Each motor of a 150 km/h drone needs a streamlined cover ahead of it; 1,200 a year. Take the motor axis and the front face of the arm as datum.

The motor sits behind a round pad, 28 mm across and 6 mm thick, at the end of an arm 8 mm wide. The motor's base, 26 mm across, is screwed to the pad's aft face and leaves a border 1 mm wide bare. Three motor leads run inboard along the arm's aft face. Four M3 cap screws, heads 5.5 mm across and 3 mm high, stand on the pad's front on a 19 mm circle, at 45° to the arm. They must be reachable with the cover on. A fairing on the arm ends against the cover and will be cut to its shape. The spinning bell, 37.5 mm across, starts 16.3 mm behind the datum and must not be touched. The motor behind the pad is cooled by air from the front.

The cover goes on by hand and must stay on through vibration, sun and 40 °C.

With the screw heads in use and the pad's rim free, the cover can grip the rim itself and needs no fasteners. Three barbs reach 0.7 mm behind the pad, one outboard and two at 145° to either side. With two more seats on the front edge, it has no line to rock about.

It is an ASA filament print, tip up on its skirt, so the skirt springs along its layers as the barbs go over. The skirt is 1.3 mm thick for the same reason, and is slotted for the arm and leads, which frees its ends to flex.

The body is 37 mm across, close to the bell's 37.5, and 45.5 mm long. Its skirt ends 5.8 mm short of the bell. Four windows 8 mm wide, in line with the screws, let cooling air in and a ball-ended key through. The room narrows at 45° to a square, so each lintel is a short straight bridge, and the slot for the arm is gabled. Nothing needs supports.

The model, in CadQuery:

```python
"""Nacelle. The arm comes in from -x; z = 0 is its front face."""

import cadquery as cq

FRAME_T = 6
ARM_W = 8
PAD_D = 28
NACELLE = [(18.5, -10.5), (16.6, 1), (12.7, 13.3), (6.9, 25.2), (0.3, 35)]
NACELLE_ROOM = [(17.2, -10.5), (15.3, 1), (11.2, 13), (5.6, 24.3), (1, 31)]  # the skirt is two beads thick, so that it springs
WINDOW_W, WINDOW_Z, WINDOW_TOP, WINDOW_RAMP_R = 8, 2.5, 10, 12.4
LINTEL_AT = 9.8  # axis to the inner face of the straight lintel over each window
NACELLE_PLAY = 0.25  # round the pad's rim and on each side of the arm
CATCH_ANGLES, CATCH_W, BARB = (0, 145, -145), 5, 0.7  # grip the rim of the arm's pad, outboard and on the skirt's free ends beside the arm
REST_ANGLES, REST_W, REST = (80, -80), 3, 1  # further seats on the pad's front edge
LINTEL_BEVEL = (0.6, 1.2)  # lets a ball-ended key reach each motor screw through its window, 25 degrees off its axis


def ogive(points):
    return (
        cq.Workplane("XZ")
        .moveTo(*points[0])
        .spline(points[1:], includeCurrent=True)
        .lineTo(0, points[-1][1])
        .lineTo(0, points[0][1])
        .close()
        .revolve(360, (0, 0, 0), (0, 1, 0))
    )


rim, hook, (wall, skirt) = PAD_D / 2, -FRAME_T, NACELLE_ROOM[0]
seat = [(rim + NACELLE_PLAY, -NACELLE_PLAY), (rim - REST, REST), (rim - REST, WINDOW_Z), (rim + 1.5, WINDOW_Z)]

# a sloping seat on the pad's edge, and a barb behind it that slopes too little to be levered out
catch = (
    cq.Workplane("XZ")
    .polyline([(wall + 0.5, skirt), (wall - 0.2, skirt), (rim + NACELLE_PLAY, hook - 2.1), (rim - BARB, hook - 0.7),
               (rim - BARB, hook - 0.15), (rim + NACELLE_PLAY, hook), *seat])
    .close()
    .extrude(CATCH_W / 2, both=True)
)
rest = cq.Workplane("XZ").polyline([(rim + 2.5, hook / 2), *seat]).close().extrude(REST_W / 2, both=True)

# four cooling inlets, each behind a ramp
ramp = (
    cq.Workplane("XZ")
    .polyline([(0, WINDOW_TOP), (WINDOW_RAMP_R - LINTEL_BEVEL[0], WINDOW_TOP), (WINDOW_RAMP_R, WINDOW_TOP + LINTEL_BEVEL[1]),
               (WINDOW_RAMP_R, 2 * WINDOW_TOP), (0, 2 * WINDOW_TOP)])
    .close()
    .revolve(360, (0, 0, 0), (0, 1, 0))
)
inlet = (
    cq.Workplane("XY", origin=(0, 0, WINDOW_Z))
    .rect(2 * NACELLE[0][0], WINDOW_W)
    .extrude(2 * WINDOW_TOP - WINDOW_Z)
)
inlets = (
    inlet.rotate((0, 0, 0), (0, 0, 1), 45)
    .union(inlet.rotate((0, 0, 0), (0, 0, 1), -45))
    .cut(ramp)
)

# it narrows at 45 degrees to a square, so that each lintel is a short bridge between two jambs
side = 2 * LINTEL_AT
skirt_side = side + 2 * (WINDOW_TOP - skirt)
room = (
    cq.Workplane("XY", origin=(0, 0, skirt))
    .rect(skirt_side, skirt_side)
    .workplane(offset=WINDOW_TOP - skirt)
    .rect(side, side)
    .workplane(offset=NACELLE[-1][1] - WINDOW_TOP)
    .rect(side, side)
    .loft(ruled=True)
    .rotate((0, 0, 0), (0, 0, 1), 45)
    .intersect(ogive(NACELLE_ROOM))
)

# way for the arm and the motor leads; its gable lies behind the fairing
half = ARM_W / 2 + NACELLE_PLAY
arm_way = (
    cq.Workplane("YZ", origin=(-rim, 0, 0))
    .polyline([(half, skirt), (half, 0), (0, half), (-half, 0), (-half, skirt)])
    .close()
    .extrude(-rim / 2)
)

nacelle = ogive(NACELLE).cut(room)
for a in CATCH_ANGLES:
    nacelle = nacelle.union(catch.rotate((0, 0, 0), (0, 0, 1), a))
for a in REST_ANGLES:
    nacelle = nacelle.union(rest.rotate((0, 0, 0), (0, 0, 1), a))
nacelle = nacelle.cut(inlets).cut(arm_way)

result = nacelle
```
